Slats side by side, at a pitch of 95 mm, make the flat deck of a large laser marker; 840 are needed a year. Each lies on five bearers 40 mm wide, at 0, ±510 and ±1,020 mm from its middle, and ends flush with the outer ones at ±1,040 mm. It is held at ±1,020 mm by M5 cap screws into nuts in the bearers, and nothing may stand above the deck. Along its top it must offer a slot for M6 hammer nuts, 7.8 mm wide and 16 mm long when turned, under lips of 2.1 mm, to hold fences anywhere. The deck bears 1,000 N spread out, but during loading all of it may come down on one slat midway between bearers.

A slot in the top and a light, stiff section both point to a hollow aluminium profile, sawn to 2,080 mm. It is 94.6 mm wide, which leaves 0.4 mm to the next slat, and 15 mm thick with 1.6 mm walls and two chambers on each side of the slot.

The slot opens 8.2 mm and is 16.6 mm wide inside, so the hammer nut can turn. Its floor is 2 mm thick and takes the fixing screws. At each end a 9.5 mm hole, 6 mm deep, opens the lips for the 8.5 mm screw head, which then sits 8 mm below the deck. A 5.5 mm hole goes on through the floor.

The section's second moment is about 14,700 mm⁴. With 1,000 N in the middle of a 510 mm span, the stress is 127,500 × 7.75 / 14,700 = 67 MPa and the sag 2.7 mm. That is well within what 6063-T6 bears.

The model, in FreeCAD:

```python
"""Deck slat, along z about its middle; its underside lies on y = 0 and its top looks to +y."""

import FreeCAD as App
import Part
from FreeCAD import Vector

REAR = Vector(0, 1, 0)
FRONT = -REAR
BOTH = (-1, 1)
CLEAR = {3: 3.4, 4: 4.5, 5: 5.5, 6: 6.6, 8: 9}  # ISO 273 medium
EDGE_BREAK = 0.3  # brushed by hand on the open cut edges of pieces too large to tumble
CELL = 40
SLOT_OPEN = 8.2
ACCESS_DEEP = 6
SLOTS = {40: (4.5, 20, 11.5), 30: (2.1, 16.6, 9)}  # by series: lip, width and depth of the slot
PROFILE_R = 1.5
BED = 2080
LEG_XY = (BED - CELL) / 2
SLAT_PITCH = 95
SLAT_GAP = 0.4
SLAT_H = 15
SLAT_WALL = 1.6
SLAT_FLOOR = 2
SLAT_ACCESS = 9.5


def about(size, middle=0):
    return (middle - size / 2, middle + size / 2)


def holes(points, way, d, depth):
    """Flat-ended holes from the points."""
    return [Part.makeCylinder(d / 2, depth, p, way) for p in points]


def sawn(bar, length):
    """A length of profile along z, with the edges of both ends broken."""
    ends = [e for e in bar.Edges if abs(abs(e.CenterOfMass.z) - length / 2) < 1e-4]
    return bar.makeChamfer(EDGE_BREAK, ends)


def block(us, vs, length):
    """A rectangular bar along z, about its middle."""
    return Part.makeBox(us[1] - us[0], vs[1] - vs[0], length, Vector(us[0], vs[0], -length / 2))


def slat_profile(length):
    """A hollow plank with a 30 series slot along its middle."""
    lip, wide, _ = SLOTS[30]
    half, inner = (SLAT_PITCH - SLAT_GAP) / 2, wide / 2 + SLAT_WALL
    room = (half - inner) / 2 - SLAT_WALL
    plank = block((-half, half), (0, SLAT_H), length)
    corners = [e for e in plank.Edges if abs(e.CenterOfMass.z) < 1e-4]
    plank = plank.makeFillet(PROFILE_R, corners)
    plank = plank.cut(block(about(wide), (SLAT_FLOOR, SLAT_H - lip), length))
    plank = plank.cut(block(about(SLOT_OPEN), (SLAT_FLOOR, SLAT_H), length))
    for side in BOTH:
        for k in (0, 1):
            middle = side * (inner + room / 2 + k * (room + SLAT_WALL))
            plank = plank.cut(block(about(room, middle), (SLAT_WALL, SLAT_H - SLAT_WALL), length))
    return plank.removeSplitter()


slat = sawn(slat_profile(BED), BED)
ends = [Vector(0, SLAT_H, end * LEG_XY) for end in BOTH]
for hole in holes(ends, FRONT, CLEAR[5], SLAT_H):
    slat = slat.cut(hole)
for hole in holes(ends, FRONT, SLAT_ACCESS, ACCESS_DEEP):  # lets the screw's head into the slot
    slat = slat.cut(hole)

result = slat.removeSplitter()
Part.show(result)
```
